- One side of a cargo drone's foot. It spreads the load of a round leg to two rubber pads on the ground.
- Datum: middle of the foot, on top of the pads; x along the foot, z up.
- The leg is 80 mm in diameter and leans 30° in the foot's plane. The cheek lies on its flank, 40 mm from the centre plane.
- Two 16 mm bushes from the leg carry it, at x -9, z 100.8 and x 23, z 45.4.
- The pads are 94 x 74 mm, centred at x ±188. A mirrored cheek covers their other half.
- A cross channel, 80 mm wide, joins both cheeks through 4.1 mm holes at z 31, x ±62, ±80 and ±176.
- In a hard landing one pad may take 3.8 kN, shared by two cheeks.
- Wet grass and grit; 80 a year.

Load runs from two points near the middle out to the ends, so the cheek is a low triangle, 476 mm long and 113 mm high. It is laser-cut from 2 mm 5052 and folded.

At each end a flange 100 mm long is folded in under the foot to carry the pad. Between them the lower edge arches up to 22 mm, so only the pads touch level ground.

Alone, the flange is too weak for a hard landing on grass. There the load spreads evenly over the pad, and each cheek's half acts 19.5 mm from the bend: 1,900 x 19.5 / (100 x 2² / 6) = 556 MPa, where 5052-H32 yields at about 190. So a 4 mm plate of 6061-T6, 94 x 76 mm, is asked of the pads' designer, to be bonded between each pad and the two flanges. It takes the load out to the bends at about 150 MPa. The flanges lie 4 mm above the pads to make room for it, so the bushes keep their height.

The bushes' holes are reamed to 16 mm. A pad load of 3.8 kN acts about 195 mm from them, and they stand 64 mm apart. The moment then puts 3,800 x 195 / 64 / 2 = 5.8 kN on each hole. With its direct share of the load, that is about 200 MPa of bearing.

Six slots lighten the sheet, with at least 9 mm left below them. Above the longest, only a strip 12.5 mm wide is left, which could bow sideways under compression. An 11 mm lip folded in along 140 mm of each slope turns it into an angle section. The lips start 26 mm down the slope from the crown, clear of the leg.

The part in build123d (millimetres):

```python
"""Foot cheek left."""

from build123d import *

ARM_Z = 865  # long arms above the floor
SHEET = 2
BEND_R = 2
ARM_D = 80
HUB_H = 54
CLAMP_PLAY = 0.25
HUB_CLAMP = dict(width=119, height=HUB_H - CLAMP_PLAY, thick=12, bolt=6, bolt_y=52, window=14, window_at=(34, 39))
LEG_CLAMP = HUB_CLAMP | dict(width=120, height=52, window=16, window_at=(35, 39.5))
SMALL_RIVET = (4, 8.4, 5.8)
RIVET_PLAY = 0.1
RIVET_HOLE = SMALL_RIVET[0] + RIVET_PLAY
LEG_D = ARM_D
LEG_SPLAY = 30
LEG_TOP_X = -1293  # where the leg's axis meets its plate
LEG_PLATE = (170, 124, 6)
FOOT_BOLTS = (812, 876)
SLEEVE_TUBE = (20, 16)
SLEEVE_L = LEG_D
FOOT_X, FOOT_L, FOOT_H, FOOT_CROWN = -878, 476, 117, 44
FOOT_TIP, FOOT_PAD, FOOT_ARCH = 12, 100, 22
FOOT_SEAM = 1  # between the two cheeks, over the sole
FOOT_SLOTS = [(118, 52, 90, 8), (111, 32, 40, 10), (60, 50, 34, 10)]  # x, z, length, width
FOOT_LIP, FOOT_LIP_L, FOOT_LIP_FROM = 11, 140, 26  # a lip folded in along each slope keeps the strip over the long slot straight; it starts clear of the leg
FOOT_RIVETS = (62, 80, 176)
FOOT_RIVET_IN = 9
SOLE = (94, 74, 3)
SOLE_PLATE_T = 4  # a plate between each pad and the flanges takes the load out to the bends


def spot(frame, *point):
    return (frame * Pos(*point)).position


def way(frame, *direction):
    return spot(frame, *direction) - frame.position


LEG_DROP = LEG_CLAMP["height"] + LEG_PLATE[2]
LEG_TOP = Pos(LEG_TOP_X, 0, -LEG_DROP)
FOOT_BASE = Pos(FOOT_X, 0, SOLE[2] - ARM_Z)
FOOT_HOLES = [spot(FOOT_BASE.inverse() * LEG_TOP * Rot(0, -LEG_SPLAY, 0), 0, 0, -s) for s in FOOT_BOLTS]
FOOT_SLOPE = Vector((FOOT_L - FOOT_CROWN) / 2, FOOT_H - FOOT_TIP).get_angle(Vector(1, 0))
FOOT_LIP_PLACE = Pos(FOOT_CROWN / 2, FOOT_H) * Rot(0, 0, -FOOT_SLOPE) * Pos(FOOT_LIP_FROM, 0)  # on the cheek's side, with x down the slope


def foot_side():
    """Outline of one cheek, from the top of the pads up."""
    half, heel, rise = FOOT_L / 2, FOOT_L / 2 - FOOT_PAD, SOLE_PLATE_T + BEND_R + 2 * SHEET
    with BuildSketch() as side:
        Polygon((0, FOOT_ARCH), (heel, rise), (heel, 0), (half, 0), (half, FOOT_TIP), (FOOT_CROWN / 2, FOOT_H), (0, FOOT_H), align=None)
        for x, z, length, width in FOOT_SLOTS:
            with Locations((x, z)):
                SlotOverall(length, width, rotation=-FOOT_SLOPE, mode=Mode.SUBTRACT)
        with Locations(*[(x, FOOT_ARCH + FOOT_RIVET_IN) for x in FOOT_RIVETS]):
            Circle(RIVET_HOLE / 2, mode=Mode.SUBTRACT)
        mirror(about=Plane.YZ)
    return side.sketch


hand = 1

corner, outside, slope = BEND_R + SHEET, SLEEVE_L / 2 + SHEET, Plane.XZ.location * FOOT_LIP_PLACE
with BuildPart() as cheek:
    with BuildSketch(Plane(Pos(0, 0, SOLE_PLATE_T) * Plane.YZ.location)):  # the flanges lie on the plates
        RectangleRounded(SLEEVE_L + 2 * SHEET, 2 * FOOT_H, BEND_R + SHEET, align=(Align.CENTER, Align.MIN))
        with Locations((0, SHEET)):
            RectangleRounded(SLEEVE_L, 2 * FOOT_H, BEND_R, align=(Align.CENTER, Align.MIN), mode=Mode.SUBTRACT)
    extrude(amount=FOOT_L, both=True)
    extrude(Plane.XZ * foot_side(), amount=SLEEVE_L, both=True, mode=Mode.INTERSECT)
    with BuildSketch(Plane(slope * Plane.YZ.location)) as lip:
        Polygon((-corner, SLEEVE_L / 2), (BEND_R, SLEEVE_L / 2), (BEND_R, outside - FOOT_LIP), (corner, outside - FOOT_LIP), (corner, outside), (-corner, outside), align=None)
        fillet(lip.vertices().sort_by_distance((corner, outside, 0))[0], corner)
        fillet(lip.vertices().sort_by_distance((BEND_R, SLEEVE_L / 2, 0))[0], BEND_R)
        mirror(about=Plane.XZ)
    extrude(amount=FOOT_LIP_L, dir=way(slope, 1, 0, 0))
    mirror(about=Plane.YZ)
    split(bisect_by=Plane((0, hand * FOOT_SEAM / 2, 0), z_dir=(0, hand, 0)))
    with Locations(*[Pos(hole) * Rot(90, 0, 0) for hole in FOOT_HOLES]):
        Cylinder(SLEEVE_TUBE[1] / 2, 2 * SLEEVE_L, mode=Mode.SUBTRACT)

result = cheek.part
```
